A tracked robot that cleans pond floors stands on eight of these wheels, 160 a year, each turning at up to 16 rpm in silty fresh water under as much as 1.1 kN when the machine rocks onto two of them. The wheel runs on a fixed 20 mm axle, 126 mm above the floor, in two flanged polymer bushes, 23 mm outside and 15 mm deep in their seats. Around it passes a 12B roller chain, 22.7 mm over its pins and 16.1 mm high, carrying blocks 90 mm wide and 12 mm thick whose undersides lie 13.5 mm outside the pin line; the wheel must carry the blocks, not the chain, and keep the track from wandering, between a frame plate 50 mm inboard of the chain's middle and a cover 49 mm outboard.

The axle's height less the block leaves a radius of 114 mm, so the wheel is 228 mm across. I turn it from a slice of HDPE rod, which neither rusts nor swells in water; 160 a year don't justify a mould.

The chain reaches 13.5 + 8.05 = 21.55 mm inside the blocks. A groove 21.6 mm deep would clear it by only 0.05 mm. Water 15 °C colder than the shop takes 21.6 × 15 × 0.00018 = 0.06 mm off that depth, and silt wears the rims, so the chain would come to bear on the groove's floor. I therefore cut the groove 23 mm deep, 182 mm across its floor; that leaves 1.45 mm under the chain for cold and wear, and a 7 mm wall over the hollow. Its 25 mm width guides the chain with about 1 mm a side. The wheel is 80 mm wide, which leaves rims of 24.5 and 30.5 mm beside the groove.

The hub is 36 mm long and takes a bush from each end. Their bores carry 1,100 / (2 × 16.5 × 20) = 1.7 MPa on average, but not in equal shares: the bushes' middles lie 3.75 and 26.25 mm outboard of the chain's. With the load in the chain's middle, the inner bush bears 1,100 × 26.25 / 22.5 = 1,283 N, or 3.9 MPa, which is still modest for a polymer bush at 16 rpm. A ring milled 23 mm deep round the 46 mm hub leaves a 13 mm web, and the inner side is hollowed under the rim. Both bush seats and the groove are cut in one set-up, so they run true to each other.

CAD program (FreeCAD, mm):

```python
"""Road wheel."""

import FreeCAD as App
import Part
from FreeCAD import Vector

EDGE = 0.5
WHEEL_D, WHEEL_IN, WHEEL_OUT = 228, -37, 43
WHEEL_DISH_D, WHEEL_DISH = 128, 10
WHEEL_GROOVE_D, WHEEL_GROOVE_W, WHEEL_WEB, WHEEL_HOLLOW_D = 182, 25, 36, 168  # the groove's floor lies 1.45 clear of the chain
WHEEL_HUB_D, WHEEL_RECESS, WHEEL_MOUTH = 46, 23, (202, -21)  # the ring that is milled out of a wheel's inner side, and the step in its rim there
BUSH_OD = 23


def chamfered(profile):
    """The (radius, z) points of a turned profile given as (diameter, z) or (diameter, z, chamfer)."""
    points, out = [Vector(p[0] / 2, 0, p[1]) for p in profile], []
    for k, p in enumerate(points):
        size = profile[k][2] if len(profile[k]) > 2 else 0
        out += [p + (points[(k + side) % len(points)] - p).normalize() * size for side in (-1, 1)] if size else [p]
    return out


def half_section(profile):
    points = chamfered(profile)
    return Part.Face(Part.makePolygon(points + [points[0]]))


def ring(outside, bore, z0, z1):
    return [(bore, z0), (outside, z0), (outside, z1), (bore, z1)]


WEB_Z = (WHEEL_OUT - WHEEL_DISH - WHEEL_WEB, WHEEL_OUT - WHEEL_DISH)
ROAD_WHEEL = [(BUSH_OD, WEB_Z[0], EDGE), (WHEEL_HOLLOW_D, WEB_Z[0], 4), (WHEEL_HOLLOW_D, WHEEL_MOUTH[1], 1), (*WHEEL_MOUTH, 4), (WHEEL_MOUTH[0], WHEEL_IN, 1), (WHEEL_D, WHEEL_IN, 2),
              (WHEEL_D, -WHEEL_GROOVE_W / 2), (WHEEL_GROOVE_D, -WHEEL_GROOVE_W / 2), (WHEEL_GROOVE_D, WHEEL_GROOVE_W / 2), (WHEEL_D, WHEEL_GROOVE_W / 2), (WHEEL_D, WHEEL_OUT, 2),
              (WHEEL_DISH_D, WHEEL_OUT, 1), (WHEEL_DISH_D, WEB_Z[1], 2), (BUSH_OD, WEB_Z[1], EDGE)]

wheel = half_section(ROAD_WHEEL).revolve(Vector(0, 0, 0), Vector(0, 0, 1), 360)
recess = half_section(ring(WHEEL_HOLLOW_D - 8, WHEEL_HUB_D, WEB_Z[0], WEB_Z[0] + WHEEL_RECESS))
wheel = wheel.cut(recess.revolve(Vector(0, 0, 0), Vector(0, 0, 1), 360))

result = wheel
Part.show(result)
```
